- Covers the bare neck of a drone's arm socket, between the body's panel and a hand-turned collar.
- Datum: the panel's outer face; distances run outward along the socket's axis.
- The socket has ø42 lands from 0 to 0.8 mm and from 8.5 to 10 mm, with a ø31 neck between them. Beyond lies an M42 male thread, over which the piece must pass.
- The collar's end face comes to 10.1 mm when tight. It is 52 mm across there and must turn freely.
- It carries no load beyond handling. Outdoors, in rain and sun.
- 480 a year.

This is a plain ring that only closes a gap, so I print it upright in ASA, without supports. ASA stands the sun.

The bore is 42.2 mm. It slides over the thread and then sits on the two ø42 lands with 0.1 mm all round, so the socket centres it and the neck needs no filling. At the panel end the bore opens to 43 mm as a lead-in.

The ring runs from 0.1 to 9.7 mm. The first gap leaves room for adhesive against the panel, and the last leaves 0.4 mm before the collar, which therefore never rubs on it. The outside is 48 mm, inside the collar's 52 mm, with a 0.5 mm chamfer at the outer end. That makes the wall 2.9 mm, stiff enough to handle.

CAD program (OpenSCAD, mm):

```openscad
// Socket sleeve.
// Covers the socket's neck between panel and collar.

$fn = 96;

sleeve_out = [[24, 0.1], [24, 9.2], [23.5, 9.7]];
sleeve_in = [[21.5, 0.1], [21.1, 0.5], [21.1, 9.7]];

function reversed(points) = [for (i = [len(points) - 1 : -1 : 0]) points[i]];

// A profile revolved about Z.
module turned(outside, inside) {
    rotate_extrude()
        polygon(concat(outside, reversed(inside)));
}

module socket_sleeve() {
    turned(sleeve_out, sleeve_in);
}

socket_sleeve();
```
